- Foot of a sheet aluminium hood's front or rear wall, on one side of a robot. It must let the closed hood be released from outside.
- Datum: x from the robot's middle, z from the fender's top face.
- Fender: M5 threads at x 214, 568 and 580, in a line 8 mm outside the wall's outer face.
- Hull's side at x 200; fender's edge at x 598.
- Wall: 2 mm sheet, lower edge at z 20, reaching x 558.
- A 20 mm square rail under the hood's side wall butts against the inner face, at x 540 to 560.
- The hood's 27 kg in a 5 g jolt puts about 110 N on each screw.
- Rain and mud. 120 a year.

The wall stops 20 mm above the fender, and the screws stand outside it. A 20 mm square bar fits both: 2 mm of its width lies under the wall, and the other 18 mm form a ledge with the screws along its middle. Their heads are then open to a key with the hood shut.

The bar is solid because the screws clamp right through it; a thin tube would be crushed. It is 6063 aluminium, which welds to the hood's sheet and to the side rail.

It is sawn 387 mm long, from x 205 to x 592, so it touches neither the hull nor the fender's edge. Three plain 5.5 mm holes match the M5 threads. They lie on the centre line, so the same piece turned over or round serves all four corners.

The part in build123d (millimetres):

```python
"""Cross rail. It is drawn along y, which is the brief's x; x = 0 is the line of the screws."""

from build123d import *

ON = (Align.CENTER, Align.CENTER, Align.MIN)
UNDER = (Align.CENTER, Align.CENTER, Align.MAX)
CLEAR = {3: 3.4, 4: 4.5, 5: 5.5, 6: 6.6, 8: 9, 10: 11, 12: 13}
RAIL, RAIL_IN, RAIL_OUT, HOOD_BOLT_X = 20, 205, 592, (214, 568, 580)


def each(places, *steps):
    return [place * step for place in places for step in steps]


def up(z):
    return Pos(0, 0, z)


def drill(places, d, depth, start=0):
    """Feature: a hole down the z of each place."""
    with Locations(*each(places, up(-start))):
        Cylinder(d / 2, depth, align=UNDER, mode=Mode.SUBTRACT)


size = (RAIL, RAIL)
start = RAIL_IN
end = RAIL_OUT
holes = [(x, CLEAR[5]) for x in HOOD_BOLT_X]

with BuildPart() as bar:
    with Locations((0, (start + end) / 2)):
        Box(size[0], end - start, size[1], align=ON)
    for y, d in holes:
        drill([Pos(0, y, size[1])], d, size[1])

result = bar.part
```
